Two small gearmotors turn a crawler's camera head, one in roll and one in tilt, and the same part must serve on both shafts. From the motor's face, the shaft is 2.97 mm across, with a flat 0.985 mm off its axis between 2.5 and 7 mm. In roll it meets an 88-tooth brass wheel, 4.5 mm wide, 26.5 mm away, with teeth from 2.5 to 7 mm; in tilt a 44-tooth brass idler, 15.5 mm away, with teeth from 2.6 to 6.7 mm. Both are module 0.5. Knocks are limited by clutches, so the worst tooth load is 91 N. There is room for 13 mm across, and in tilt from 2 to 7.3 mm along the shaft. It runs greased in dry gas, at about half a turn a second. Make 300 a year.

Both centre distances lead to the same gear: 18 teeth at module 0.5, 10 mm over the tips. It turns several times for each turn of its wheel, so its teeth wear first. It is therefore stainless 316 against the mates' brass. It is turned, broached and hobbed.

The face is 4.5 mm, from 2.5 to 7 mm on the shaft. That covers both mates' teeth and leaves 0.3 mm to the end of the room. At 91 N the tooth roots see about 91 / (4.5 × 0.5 × 0.31) = 130 MPa, which this steel bears.

The bore is a D of 3 mm with its flat 1 mm off the axis. The flat carries the torque, 91 × 4.5 mm = 0.41 N m. The gap of 0.015 mm all round is for retaining compound, which keeps the pinion from creeping along the shaft, so there is no hub or set screw.

The model, in build123d:

```python
"""Head pinion. Its z = 0 lies 2.5 mm from the motor's face, and z runs out along the shaft."""

import math
from build123d import *

CUT = Mode.SUBTRACT
SIDES = (-1, 1)  # the two flanks of a tooth
FINE_MODULE = 0.5
FINE_BACKLASH = 0.04
HEAD_PINION_TEETH = 18
FINE_GEAR_W = 4.5
HEAD_SHAFT = 3
HEAD_SHAFT_FLAT = 1


def plane(axis, at):
    return {"X": Plane.YZ.offset(at), "Y": Plane.XZ.offset(-at), "Z": Plane.XY.offset(at)}[axis]


def outline(points):
    """A polygon; a third number rounds that corner."""
    with BuildSketch(mode=Mode.PRIVATE) as sketch:
        with BuildLine():
            Polyline(*[p[:2] for p in points], close=True)
        make_face()
        for u, v, radius in (p for p in points if len(p) == 3):
            fillet(sketch.vertices().sort_by_distance((u, v, 0))[0], radius)
    return sketch.sketch


def patch(u0, u1, v0, v1, radius=0, grow=0):
    with BuildSketch(mode=Mode.PRIVATE) as sketch, Locations(((u0 + u1) / 2, (v0 + v1) / 2)):
        size = (abs(u1 - u0) + 2 * grow, abs(v1 - v0) + 2 * grow)
        RectangleRounded(*size, radius + grow) if radius else Rectangle(*size)
    return sketch.sketch


def discs(d, points=((0, 0),)):
    with BuildSketch(mode=Mode.PRIVATE) as sketch, Locations(*points):
        Circle(d / 2)
    return sketch.sketch


def d_shape(d, flat):
    return discs(d) - patch(-d, d, -d, -flat)


def polar(radius, angle):
    return radius * math.cos(angle), radius * math.sin(angle)


def half_tooth(module, teeth, backlash, radius):
    """Half the angle that a 20 degree involute tooth spans at that radius."""
    pressure = math.radians(20)
    roll = math.acos(min(1, module * teeth / 2 * math.cos(pressure) / radius))
    return (math.pi / 2 - backlash / module) / teeth + math.tan(pressure) - pressure - math.tan(roll) + roll


def gear(module, teeth, backlash):
    """A spur gear with a tooth on +x."""
    root, tip = module * (teeth / 2 - 1.25), module * (teeth / 2 + 1)
    foot = max(root, module * teeth / 2 * math.cos(math.radians(20)))
    flank = [(r, half_tooth(module, teeth, backlash, r)) for r in (foot, (foot + tip) / 2, tip)]
    step = 2 * math.pi / teeth
    edges = []
    for k in range(teeth):
        for way in SIDES:
            edges.append(Edge.make_three_point_arc(*[polar(r, k * step + way * a) for r, a in flank]))
            if foot > root:
                edges.append(Edge.make_line(*[polar(r, k * step + way * flank[0][1]) for r in (root, foot)]))
        edges.append(Edge.make_three_point_arc(*[polar(tip, k * step + way * flank[2][1]) for way in (-1, 0, 1)]))
        edges.append(Edge.make_three_point_arc(*[polar(root, k * step + a) for a in (flank[0][1], step / 2, step - flank[0][1])]))
    return Face(Wire(edges))


def prism(sketch, axis, start, end, mode=Mode.ADD):
    way = {"X": (1, 0, 0), "Y": (0, 1, 0), "Z": (0, 0, 1)}[axis]
    extrude(plane(axis, min(start, end)) * sketch, abs(end - start), dir=way, mode=mode)


def turned(profile, mode=Mode.ADD):
    """Revolves (radius, z) points about z."""
    revolve(Plane.XZ * outline(profile), Axis.Z, mode=mode)


def ring(bore, outside, start, end, edge=0):
    """The profile of a ring; edge, if given, breaks its edges."""
    a, b = bore / 2, outside / 2
    if not edge:
        return [(a, start), (b, start), (b, end), (a, end)]
    return [(a + edge, start), (b - edge, start), (b, start + edge), (b, end - edge), (b - edge, end), (a + edge, end), (a, end - edge), (a, start + edge)]


def cut_teeth(module, teeth, backlash, start, end):
    prism(discs(module * (teeth + 4)) - gear(module, teeth, backlash), "Z", start, end, CUT)


def fine_tip(teeth):
    return FINE_MODULE * (teeth + 2)


HEAD_PINION_PROFILE = ring(2 * HEAD_SHAFT_FLAT - 0.1, fine_tip(HEAD_PINION_TEETH), 0, FINE_GEAR_W)


def fine_gear(profile, teeth):
    turned(profile)
    cut_teeth(FINE_MODULE, teeth, FINE_BACKLASH, min(p[1] for p in profile), max(p[1] for p in profile))


with BuildPart() as pinion:
    fine_gear(HEAD_PINION_PROFILE, HEAD_PINION_TEETH)
    prism(d_shape(HEAD_SHAFT, HEAD_SHAFT_FLAT), "Z", 0, FINE_GEAR_W, CUT)

result = pinion.part
```
